A battery bay on the side of a field robot needs a lid that the crew can open without tools. Sizes are from the middle of its mouth, forward and up.

- Mouth: 200 × 70 mm over its walls, on whose rim the lid lies; lower front corner cut at 45 degrees by 24 mm.
- At the front, a lip stands outward from 97.6 to 100 mm. It has two slots, 10 mm tall, centred 1 and 23 mm up, reaching 3.3 mm out from the mouth.
- At the rear, an M3 insert lies 95 mm back at mid-height, sunk 6 mm. A knurled M3 thumb screw with a 2.2 mm waist fits it and must not get lost.
- The 490 g pack is 139 mm long and centred, its face 3.6 mm behind the mouth. It must not rattle, and its heat needs a way out.
- An outer guard will be cemented over the front half.
- Splashes and dust. Four a year.

The lid is a flat shape with small cut-outs, so it is cut by laser from 3 mm acrylic, which also takes cement for the guard.

Two tongues at the front, 9.4 mm wide and 2.7 mm long, hook into the lip's slots with 0.3 mm to spare on each side. That leaves one screw to hold the rear. Its hole is tapped M3: the screw's thread is wound through once, then its thin waist turns freely and the screw stays with the lid.

Five upright slots, 4 × 35 mm at 14 mm pitch, let heat out. They lie in the front half, under the guard. The plain area behind them takes foam pads, which are squeezed in the 3.6 mm gap and keep the pack still.

The lower front corner follows the bay's cut.

The part in build123d (millimetres):

```python
"""Hatch."""

from build123d import *

PANEL = 3
BAY_L = 200
BAY_H = 70
BAY_WALL = 2.4
BAY_BOSS = 10
BAY_CORNER = 24
TONGUE_W = 10
TONGUE_ZS = (1, 23)
HATCH_PLAY = 0.3
HATCH_SCREW_AT, HATCH_FRONT = (BAY_BOSS - BAY_L) / 2, BAY_L / 2 - BAY_WALL - HATCH_PLAY
RIB_PITCH = 14
CUT = Mode.SUBTRACT


def bay_outline(plane=Plane.XY, rear=-BAY_L / 2, front=BAY_L / 2, inset=0, top=None):
    """A bay seen from the side, moved in by inset; its lower front corner is cut off at 45 degrees."""
    low, high, slant = inset - BAY_H / 2, BAY_H / 2 - (top or inset), (BAY_L + BAY_H) / 2 - BAY_CORNER - inset * 2 ** 0.5
    with BuildSketch(plane) as outline:
        Polygon((rear + inset, low), (slant + low, low), (front - inset, front - inset - slant), (front - inset, high), (rear + inset, high), align=None)
        fillet(outline.vertices(), max(3 - inset, 0.6))
    return outline.sketch


with BuildPart() as hatch:
    with BuildSketch():
        add(bay_outline(front=HATCH_FRONT))
        with Locations(*[(HATCH_FRONT, z) for z in TONGUE_ZS]):  # tongues
            Rectangle(BAY_L - 2 * HATCH_FRONT, TONGUE_W - 2 * HATCH_PLAY)
        with Locations((HATCH_SCREW_AT, 0)):  # M3, which keeps the screw captive
            Circle(1.5, mode=CUT)
        with Locations((BAY_L / 4, 0)), GridLocations(RIB_PITCH, 0, 5, 1):  # vents under the guard
            SlotOverall(BAY_H / 2, 4, rotation=90, mode=CUT)
    extrude(amount=PANEL)

result = hatch.part
```
